This part fixes a light trolley caster to its trolley and carries the top of the swivel. Depths are below the mounting face, radii from the swivel axis.

The trolley offers a flat 70 x 58 mm pad with four M8 screws at 55 x 42 mm. Underneath, a full row of 4 mm balls runs at 17 mm radius, centres 6.8 mm deep. The turning fork below them rises to 7.7 mm deep, within 23 mm radius. A kingpin passes through on the axis: an 11 mm shank, a 15 mm collar that bears from below at 6.2 mm deep, and a head 18.5 mm across and 2.6 mm high that must not touch the trolley.

At worst the balls push up with 1,064 N on one side, while the pin pulls down with 284 N. Indoor use, dust and damp mopping. We need 200,000 a year.

One sheet has to be mounting face, ball track and pin seat, so I press it from 2.3 mm DC01. The steel draws easily, and a case 0.4 mm deep then gives the balls a hard track. Zinc plating deals with the damp.

The centre is dished 3.9 mm, which puts its underside on the collar and leaves the pin's head 1.3 mm below the trolley. Round it the sheet rises in a ring whose underside is the track, with a 2.1 mm groove radius for balls of 2 mm. The ring's top stays about 2.5 mm below the mounting face. Outside the track the dish dips again and overhangs the balls, which keeps coarse dirt out.

The dish's wall blends into the flat at 27.6 mm radius, and the screw holes begin at 30.2 mm, so they lie in flat metal. They are 8.8 mm and are pierced after pressing, because forming would drag the pattern. Corners are rounded at 8.5 mm; the short edges are hollowed by 2.5 mm.

CAD program (FreeCAD, mm):

```python
"""Top plate. Z is the swivel axis and points up; the mounting face is at z = HEIGHT, so a depth below it is HEIGHT - z."""

import FreeCAD as App
import Part
from FreeCAD import Vector
from math import copysign, sqrt

HEIGHT = 93
WHEEL_R = 37.5
SHEET = 2.3  # case hardened 0.4 deep for the balls
TRACK_R = 2.1
UPPER_R = 17
UPPER_Z = 86.2
PLATE_L, PLATE_W, PLATE_CORNER = 70, 58, 8.5
HOLLOW_DEPTH, HOLLOW_R, HOLLOW_BLEND = 2.5, 45, 20
PITCH_L, PITCH_W, MOUNT_D = 55, 42, 8.8
RECESS_Z = 89.1
PIN_D = 11
PLATE_FACE = [(0, RECESS_Z), (13.7, RECESS_Z, 1.5), (UPPER_R, UPPER_Z + 5.7, TRACK_R + SHEET), (21, 88.5, 1.5), (25.5, HEIGHT, 5), (PLATE_L, HEIGHT)]


def round_form(face, sink=0):
    """What lies under a round pressing's top face, or under the face `sink` below it."""
    points = [Vector(corner[0], 0, corner[1]) for corner in face]
    ways = [(b - a).normalize() for a, b in zip(points, points[1:])]
    turns = list(zip(ways[:1] + ways, ways + ways[-1:]))
    points = [p + (a + b).cross(Vector(0, -sink, 0)) * (1 / (1 + a.dot(b))) for p, (a, b) in zip(points, turns)]
    radii = [corner[2] + copysign(sink, b.cross(a).y) for corner, (a, b) in zip(face[1:-1], turns[1:])]
    edges = []
    last = points[0]
    for p, (a, b), radius in zip(points[1:-1], turns[1:-1], radii):
        reach = radius * abs(b.cross(a).y) / (1 + a.dot(b))  # from the corner to the ends of its arc
        start, end = p - a * reach, p + b * reach
        middle = p + (b - a).normalize() * (radius / sqrt((1 + a.dot(b)) / 2) - radius)
        edges.append(Part.LineSegment(last, start).toShape())
        edges.append(Part.Arc(start, middle, end).toShape())
        last = end
    edges += Part.makePolygon([
        last,
        points[-1],
        Vector(points[-1].x, 0, WHEEL_R),
        Vector(0, 0, WHEEL_R),
        points[0],
    ]).Edges
    return Part.Face(Part.Wire(edges)).revolve(Vector(0, 0, 0), Vector(0, 0, 1), 360)


x, y = PLATE_L / 2, PLATE_W / 2
hollow_y = sqrt(HOLLOW_R**2 - (HOLLOW_R - HOLLOW_DEPTH) ** 2)

outline = [Part.Arc(Vector(x, -hollow_y, 0), Vector(x - HOLLOW_DEPTH, 0, 0), Vector(x, hollow_y, 0)).toShape()]
outline += Part.makePolygon([Vector(x, hollow_y, 0), Vector(x, y, 0), Vector(-x, y, 0), Vector(-x, hollow_y, 0)]).Edges
outline.append(Part.Arc(Vector(-x, hollow_y, 0), Vector(HOLLOW_DEPTH - x, 0, 0), Vector(-x, -hollow_y, 0)).toShape())
outline += Part.makePolygon([Vector(-x, -hollow_y, 0), Vector(-x, -y, 0), Vector(x, -y, 0), Vector(x, -hollow_y, 0)]).Edges
plate = Part.Face(Part.Wire(outline)).extrude(Vector(0, 0, HEIGHT + 1))

upright = [e for e in plate.Edges if e.BoundBox.ZLength > HEIGHT]
plate = plate.makeFillet(HOLLOW_BLEND, [e for e in upright if abs(e.CenterOfMass.y) < y - 1])
upright = [e for e in plate.Edges if e.BoundBox.ZLength > HEIGHT]
plate = plate.makeFillet(PLATE_CORNER, [e for e in upright if abs(e.CenterOfMass.y) > y - 1])

for hole_x in (-PITCH_L / 2, PITCH_L / 2):
    for hole_y in (-PITCH_W / 2, PITCH_W / 2):
        plate = plate.cut(Part.makeCylinder(MOUNT_D / 2, HEIGHT + 3, Vector(hole_x, hole_y, -1)))
plate = plate.cut(Part.makeCylinder(PIN_D / 2, HEIGHT + 3, Vector(0, 0, -1)))
plate = plate.common(round_form(PLATE_FACE)).cut(round_form(PLATE_FACE, SHEET))

result = plate
Part.show(result)
```
